A cylinder piston needs a front disc that shuts in its ring magnet and carries its guide band. Zero is the disc's face toward the magnet.

The piston's hub, 11.9 mm in diameter, stands 1.5 mm past zero and centres the disc. The rod comes from the other side: a 5.96 mm pilot, 3.7 mm long, behind an 8 mm shoulder that presses the disc against the hub with about 2,000 N. The distance from hub end to rod shoulder must be 4.0 mm. The guide band is a slit acetal ring, 20 × 17 × 3, and runs in a 20 mm bore. In service the bore's end wall comes no closer than 9.4 mm from zero.

Switches outside the cylinder must sense the magnet. We need 5,000 a year, for air at up to 60 °C.

Steel would draw the magnet's field away from the switches, so the disc is aluminium 6061-T6. It is round all over and is turned from bar.

A 12 mm recess, 1.5 mm deep, fits over the hub. With 4.0 mm left to the rod's shoulder, the disc is 5.5 mm long and stays 3.9 mm from the end wall. The clamping ring between the bore's 6.6 mm chamfered mouth and the 8 mm shoulder has about 16 mm², so 2,000 N gives about 125 MPa, which 6061-T6 stands.

The band's groove is 17 mm in diameter and 3.15 mm wide, so the 3 mm band can move freely. It lies in the middle of the length and leaves a lip of nearly 1.2 mm on each side. The rim is 19.7 mm, smaller than the band, so only acetal touches the bore. Groove and bore are cut in one chucking to run true.

CAD program (build123d, mm):

```python
"""Magnet holder."""

from build123d import *

LEAD_IN = 0.3
PISTON_D = 19.7
MAGNET_BORE = 12
HOLDER_L, HOLDER_BORE, HOLDER_SEAT = 5.5, 6, 1.5  # it sits on the end of the piston's hub
BAND_GROOVE_D = 17
BAND_GROOVE_W = 3.15


def half_section(steps, plane=Plane.XZ):
    """Half the section of a round shape, from its (diameter, height) corners."""
    with BuildSketch(plane) as section:
        with BuildLine():
            Polyline([(d / 2, h) for d, h in steps], close=True)
        make_face()
    return section.sketch


def groove(surface, d, at, width):
    return [(surface, at), (d, at), (d, at + width), (surface, at + width)]


with BuildPart() as holder:
    revolve(half_section([
        (0, HOLDER_SEAT), (MAGNET_BORE, HOLDER_SEAT), (MAGNET_BORE, LEAD_IN), (MAGNET_BORE + 2 * LEAD_IN, 0),
        (PISTON_D - 2 * LEAD_IN, 0), (PISTON_D, LEAD_IN), *groove(PISTON_D, BAND_GROOVE_D, (HOLDER_L - BAND_GROOVE_W) / 2, BAND_GROOVE_W),
        (PISTON_D, HOLDER_L - LEAD_IN), (PISTON_D - 2 * LEAD_IN, HOLDER_L), (0, HOLDER_L)]), Axis.Z)
    with Locations((0, 0, HOLDER_L)):
        CounterSinkHole(HOLDER_BORE / 2, HOLDER_BORE / 2 + LEAD_IN, counter_sink_angle=90)

result = holder.part
```
